Two motor driver chips on a circuit board heat up inside a sealed crawler, where no air moves. This part takes their heat to the metal hull. Positions are x across, from the middle of the hull's width, and y along, from its middle axle.
- Chips at (-7, -81.5) and (-13, -51), allow 2.5 W each. Each has a soft 12 x 12 x 1 mm pad under the board.
- The hull offers two level ledges, from 19 to 22.5 mm either side of the middle.
- The board stands 0.8 mm above this part. M3 screws at (-12, -22), (12, -22) and (-17, -85) hold both down.
- Connector pins stick out below the board in rows along x, centred at (-3, -92.5) and (-11.5, -42). They must not touch metal.
- The hull's recess starts at y = -102.
- 100 a year.

The heat only has to travel sideways to the ledges, so a flat plate does the job. Aluminium 6061 conducts well, and a laser cuts the outline and every opening in one pass. Tumbling takes off the burrs that could pierce the soft pads, and the plate is anodised.

It is 44.4 mm wide, 0.3 clear of the recess on each side, and overlaps each ledge by 3.2 mm. Heat paste fills that joint. Lengthwise it runs from y = -97 to -18, which takes in both chips and all three screws.

At 2.28 mm thick it carries heat easily. From the chip at x = -7 to the ledge is 12 mm. Even through a strip only 12 mm wide that makes 0.012 / (167 x 0.012 x 0.00228) = 2.6 K/W, or about 7 K at 2.5 W. Two 15 x 4 mm slots clear the connector pins.

CAD program (CadQuery, mm):

```python
"""Heat plate."""

import cadquery as cq

CLEARANCE = {1.6: 1.8, 2: 2.4, 2.5: 2.9, 3: 3.4, 4: 4.5, 5: 5.5, 6: 6.6}  # ISO 273, medium
LOFT_HALF = 22.5
MOTOR_FACE = 26
MOUNT_T = 8
MOUNT_SCREW_X = 12
DRIVE_HEADERS = [(-3, -92.5), (-11.5, -42)]
HEAT_PLATE_T = 2.28
HEAT_PLATE_Y = (-97, -18)
PIN_WINDOW = (15, 4)
MAIN_BOARD_SCREWS = [(-MOUNT_SCREW_X, MOUNT_T / 2 - MOTOR_FACE), (MOUNT_SCREW_X, MOUNT_T / 2 - MOTOR_FACE), (-17, -85)]

plate = (
    cq.Workplane("XY")
    .center(0, sum(HEAT_PLATE_Y) / 2)
    .rect(2 * (LOFT_HALF - 0.3), HEAT_PLATE_Y[1] - HEAT_PLATE_Y[0])
    .extrude(HEAT_PLATE_T)
    .edges("|Z")
    .fillet(4)
)
screw_holes = (
    cq.Workplane("XY")
    .pushPoints(MAIN_BOARD_SCREWS)
    .circle(CLEARANCE[3] / 2)
    .extrude(HEAT_PLATE_T)
)
pin_windows = (
    cq.Workplane("XY")
    .pushPoints(DRIVE_HEADERS)
    .slot2D(*PIN_WINDOW)  # room for the headers' pins
    .extrude(HEAT_PLATE_T)
)

result = plate.cut(screw_holes).cut(pin_windows)
```
